This part closes the rear half of a cabinet's underside against dust. Take x rearward from the middle rail's centreline and y from the cabinet's middle.
- It rests on 50 mm square rails with 8 mm corner radii: the middle one, the rear one (x 350 to 400) and those at the ends (outer faces at y ±600).
- The front half's sheet ends at x 8.5. A control plate's foot, 1,116 mm long, presses on the floor up to x 19.
- M6 threads: x 375, y ±150 and ±400. Door pins of 8 mm: x 375, y ±530.
- Legs fill the corners beyond x 350 and y ±550; a door post stands at x 345 to 350, y ±40.
- It goes in through an end opening 700 mm wide, after welding.
- The bay above it holds 230 V wiring. The welded frame is earthed, and has two M5 earth studs on the door post, above the floor.
- Hand load 50 N. 20 a year.

A flat laser-cut sheet of DC01, 1.5 mm thick and powder-coated, is stiff enough here. It spans 325 mm between rails. A hand's 50 N, spread over a 300 mm strip, bends it about 2 mm.

The sheet runs from x 9.5 to 392 and to y ±592. It stops 8 mm short of the rails' outer faces, where their corner radius begins, so the edge lies on flat steel. At 382.5 mm deep it passes the 700 mm opening. The front edge needs no screws: 9.5 mm of it lies under the control plate's foot. Four 7.5 mm holes take the M6 screws at the rear, with room for welding scatter, and two 10 mm holes clear the door pins.

The corner notches leave 5 mm round the legs, and the notch at the door post leaves 7 mm. The sheet therefore drops in past the welds.

The sheet's screws bear on paint, so without an earth connection of its own a loose mains wire could make it live. An M5 earth stud is therefore welded on its top face at x 290, y -490 before painting, and the paint is kept off it. A 2.5 mm² earth wire runs from it to the nearer stud on the door post.

The notch at the door post also reaches 12 mm inside the rear rail. Left empty, the 7 mm gap round the post is open to the ground, about 7 cm² in all, and lets dust in. A 10 mm closed-cell foam cord is therefore pressed into it once the sheet is screwed down. The gap squeezes the cord by 3 mm, which holds it. Its ends are cut level with the back of the post, clear of the doors.

CAD program (build123d, mm):

```python
"""Rear floor."""

from build123d import *

DEPTH, WIDTH = 800, 1200
TUBE = 50
TUBE_R = 8
LEG_X = (DEPTH - TUBE) / 2
FLOOR_T = 1.5
FLOOR_SEAM = 9
RAIL_HOLES = (-400, -150, 150, 400)
PIVOT_Y = 530
DOOR_POST = (5, 80, 660)
Z = Vector(0, 0, 1)
BOTH = (-1, 1)
CUT = Mode.SUBTRACT
UPWARD = (Align.CENTER, Align.CENTER, Align.MIN)


def aim(at, way, across=None):
    """A place at a point, with its z along way and its x along across."""
    return Location(Plane(origin=at, z_dir=way, x_dir=across))


def about(size, middle=0):
    return middle - size / 2, middle + size / 2


def block(xs, ys, zs, mode=Mode.ADD):
    with Locations((min(xs), min(ys), min(zs))):
        Box(abs(xs[1] - xs[0]), abs(ys[1] - ys[0]), abs(zs[1] - zs[0]), align=Align.MIN, mode=mode)


def rods(points, way, d, length, mode=Mode.ADD):
    with Locations(*[aim(point, way) for point in points]):
        Cylinder(d / 2, length, align=UPWARD, mode=mode)


def prism(outline, plane, span, mode=Mode.ADD):
    """Extrudes a polygon or a sketch, drawn on the plane, over a span along the plane's normal."""
    face = outline.face() if isinstance(outline, Sketch) else Face(Wire.make_polygon(outline))
    add(Solid.extrude(plane.offset(span[0]) * face, plane.z_dir * (span[1] - span[0])), mode=mode)


def rounded(w, h, r, at=(0, 0)):
    with BuildSketch(mode=Mode.PRIVATE) as outline:
        with Locations(at):
            RectangleRounded(w, h, r)
    return outline.sketch


def holes(points, way, d, depth):
    rods(points, way, d, depth, CUT)


def floor_sheet(a):
    """The part of the floor that lies to this side of the seam."""
    block((FLOOR_SEAM + a * 0.5, a * (DEPTH / 2 - TUBE_R)), about(WIDTH - 2 * TUBE_R), (0, FLOOR_T))
    for b in BOTH:
        prism(rounded(2 * TUBE + 10, 2 * TUBE + 10, TUBE_R, (a * DEPTH / 2, b * WIDTH / 2)), Plane.XY, (0, FLOOR_T), CUT)
    prism(rounded(2 * (TUBE + DOOR_POST[0] + 7), DOOR_POST[1] + 14, 10, (a * DEPTH / 2, 0)), Plane.XY, (0, FLOOR_T), CUT)  # a foam cord shuts the gap round the post
    holes([(a * LEG_X, y, 0) for y in RAIL_HOLES], Z, 7.5, FLOOR_T)
    holes([(a * LEG_X, b * PIVOT_Y, 0) for b in BOTH], Z, 10, FLOOR_T)


with BuildPart() as floor:
    floor_sheet(1)  # an M5 earth stud is welded on top at x 290, y -490, before painting

result = floor.part
```
